- Carries the outer bearing of a welding robot's bending wrist in one cheek of the forearm's fork, and closes that cheek.
- Distances are from the wrist's centre, outwards along its bend axis.
- Cheek: a 58.04 mm bore and, at 50, a seat 72.5 mm in diameter with eight M3 threads on a 65 mm circle, the first 22.5° from x. x runs along the forearm, towards the tool.
- Bearing: 25 × 37 × 7, from 46 to 53, against a shoulder at 46 on a journal that turns with the wrist; a 24.5 mm shaft runs on outwards. The reducer in the other cheek already holds the wrist endways.
- Lip seal for a 58 mm shaft, from 38 to 42. It turns with the wrist and needs something still to run on. Inside it, screw heads that turn too reach out to 36.
- A plastic cover rests at 64 on three M3 screws: (−20, ±24) and (18.5, 0). A pulley starts at 67.
- Bearing load under 540 N; 420°/s at most.
- Welding dust outside.
- 200 a year.

Bearing seat, locating spigot and seal track must share one axis, so this is a turned part. Aluminium 6061 is enough for 540 N and saves weight at the end of the arm.

The 58 mm spigot centres the cap in the cheek and runs on inwards to 37, so that the seal's lip has a track across its full width. Bare aluminium would soon be grooved by a dusty lip, so the cap is hard anodised, 0.05 mm thick; at 420°/s the lip rubs at only 0.2 m/s. The coat grows by half its thickness on each side, and a spigot turned to 58 mm would come out at 58.05 and no longer enter the cheek's 58.04 mm bore. So the spigot is turned to 57.95 and coated up to the model's 58 mm, with the bearing's bore and the threads masked.

The bearing's outer ring is a light press in a bore 0.015 mm under 37. Beyond it the bore narrows to 31 mm, which still clears the shaft. A shoulder right at the bearing's end, at 53, would leave the ring no play endways: if the parts add up a little long, the eight screws would squeeze the bearing against the journal's shoulder. So the seat is bored 0.3 mm deeper, to 53.3, and the ring finds its own place in the press fit.

The 72 mm flange is 14 mm thick and ends at 64, level with the cover's feet and 3 mm short of the pulley. Its eight screw heads are sunk 3 mm. The cover's three threads are blind, 6 mm deep.

The model, in build123d:

```python
"""Bearing cap."""

import math
from collections import namedtuple
from build123d import *

LEAD = 0.5  # lead-in chamfers
N7 = 0.015  # a bearing's seat is so much under its size
WRIST_D = 84
UNIT_OD = 72
UNIT_FLANGE = 7
UNIT_PCD = 65
UNIT_BODY = 58
UNIT_L = 30
WRIST_BEARING = (25, 37, 7)
WRIST_SEAT = 27
CAP_TOP = 64
FORK_SEAL = (UNIT_BODY, 66, 4)
CAP_SCREWS = [(-20, -24), (-20, 24), (18.5, 0)]
PITCH = {3: 0.5, 4: 0.7, 5: 0.8, 6: 1, 8: 1.25, 10: 1.5, 12: 1.75, 14: 2, 16: 2, 24: 3}
CLEARANCE = {3: 3.4, 4: 4.5, 5: 5.5, 6: 6.6, 8: 9, 10: 11, 14: 15.5, 16: 18}
HEAD = {3: 5.5, 4: 7, 5: 8.5, 6: 10, 8: 13, 10: 16, 12: 18, 14: 21, 16: 24}  # ISO 4762
CUT = Mode.SUBTRACT
Holes = namedtuple("Holes", "kind face points d depth through top_d top_depth")


def level(z):
    """A face that looks up, at that height."""
    return Pos(0, 0, z)


def polar(r, angle, centre=(0, 0)):
    return centre[0] + r * math.cos(math.radians(angle)), centre[1] + r * math.sin(math.radians(angle))


def ring(pcd, count, start=0, centre=(0, 0)):
    return [polar(pcd / 2, start + 360 * k / count, centre) for k in range(count)]


def tapped(face, points, m, depth, through=False):
    return Holes("tap", face, points, m, depth, through, 0, 0)


def clear(face, points, m, depth, sunk=0):
    """Clearance holes, counterbored for a cap screw's head if sunk."""
    return Holes("drill", face, points, CLEARANCE[m], depth, True, HEAD[m] + 1 if sunk else 0, sunk)


def spun(profile):
    """A solid of revolution about z through the points (r, z)."""
    return Solid.revolve(Face(Wire.make_polygon([(r, 0, z) for r, z in profile])), 360, Axis.Z)


def turned(profile, mode=Mode.ADD, at=Location()):
    add(at * spun(profile), mode=mode)


def drill(*groups):
    for h in groups:
        r, top = h.d / 2, h.top_d / 2
        mouth = [(top, 3), (top, -h.top_depth), (r, -h.top_depth)] if h.top_depth else [(top, 0), (r, r - top)] if top else [(r, 0)]
        end = [(r, -h.depth), (0, -h.depth)]
        if h.kind in ("tap", "ream") and not h.through:  # the drill goes on past the tap or reamer
            core, more = (r - PITCH[h.d] / 2, 2 * PITCH[h.d]) if h.kind == "tap" else (r, 1)
            end = [(r, -h.depth), (core, -h.depth)] * (core < r) + [(core, -h.depth - more), (0, -h.depth - more - core * math.tan(math.radians(20)))]
        tool = spun([(0, mouth[0][1]), *mouth, *end])
        add([h.face * Pos(x, y) * tool for x, y in h.points], mode=CUT)


def stepped(*steps, lead=LEAD):
    """The outline (r, z) of a turned piece from its steps (diameter, from, to), with a chamfer at each end."""
    points = [(d / 2, z) for d, z0, z1 in steps for z in (z0, z1)]
    (r0, z0), (r1, z1) = points[0], points[-1]
    return [(r0 - lead, z0), (r0, z0 + abs(lead)), *points[1:-1], (r1, z1 - abs(lead)), (r1 - lead, z1)]


def bored(*steps):
    return stepped(*steps, lead=-0.3)


def lathe_shape(outside, inside=None):
    turned([*outside, *(inside[::-1] if inside else [(0, outside[-1][1]), (0, outside[0][1])])])


UNIT_Z = WRIST_SEAT + UNIT_L
UNIT_RING = ring(UNIT_PCD, 8, 22.5)
CAP_COVER_HOLES = tapped(level(CAP_TOP), CAP_SCREWS, 3, 6)
INPUT_CAP_HOLES = [clear(level(CAP_TOP), UNIT_RING, 3, CAP_TOP - UNIT_Z, 3)._replace(top_d=6), tapped(level(CAP_TOP), CAP_SCREWS[:2], 3, CAP_TOP - UNIT_Z, True),
                   CAP_COVER_HOLES._replace(points=CAP_SCREWS[2:])]  # the bearing cap uses only the first group, the holes for its flange screws
WRIST_BEARING_Z, FORK_SEAL_Z = 46, WRIST_D / 2 - FORK_SEAL[2]
BEARING_CAP = stepped((UNIT_BODY, FORK_SEAL_Z - 1, UNIT_Z - UNIT_FLANGE), (UNIT_OD, UNIT_Z - UNIT_FLANGE, CAP_TOP))  # the lip seal runs on its spigot, which is turned to 57.95 and hard anodised up to size
SEAT_END = WRIST_BEARING_Z + WRIST_BEARING[2] + 0.3  # play endways, so that the screws don't squeeze the bearing
BEARING_CAP_BORE = bored((WRIST_BEARING[1] + 1, FORK_SEAL_Z - 1, WRIST_BEARING_Z - 1.5), (WRIST_BEARING[1] - N7, WRIST_BEARING_Z - 0.5, SEAT_END), (31, SEAT_END, CAP_TOP))
BEARING_CAP_HOLES = [INPUT_CAP_HOLES[0]._replace(depth=CAP_TOP - UNIT_Z + UNIT_FLANGE), CAP_COVER_HOLES]

with BuildPart() as cap:
    lathe_shape(BEARING_CAP, BEARING_CAP_BORE)
    drill(*BEARING_CAP_HOLES)

result = cap.part
```
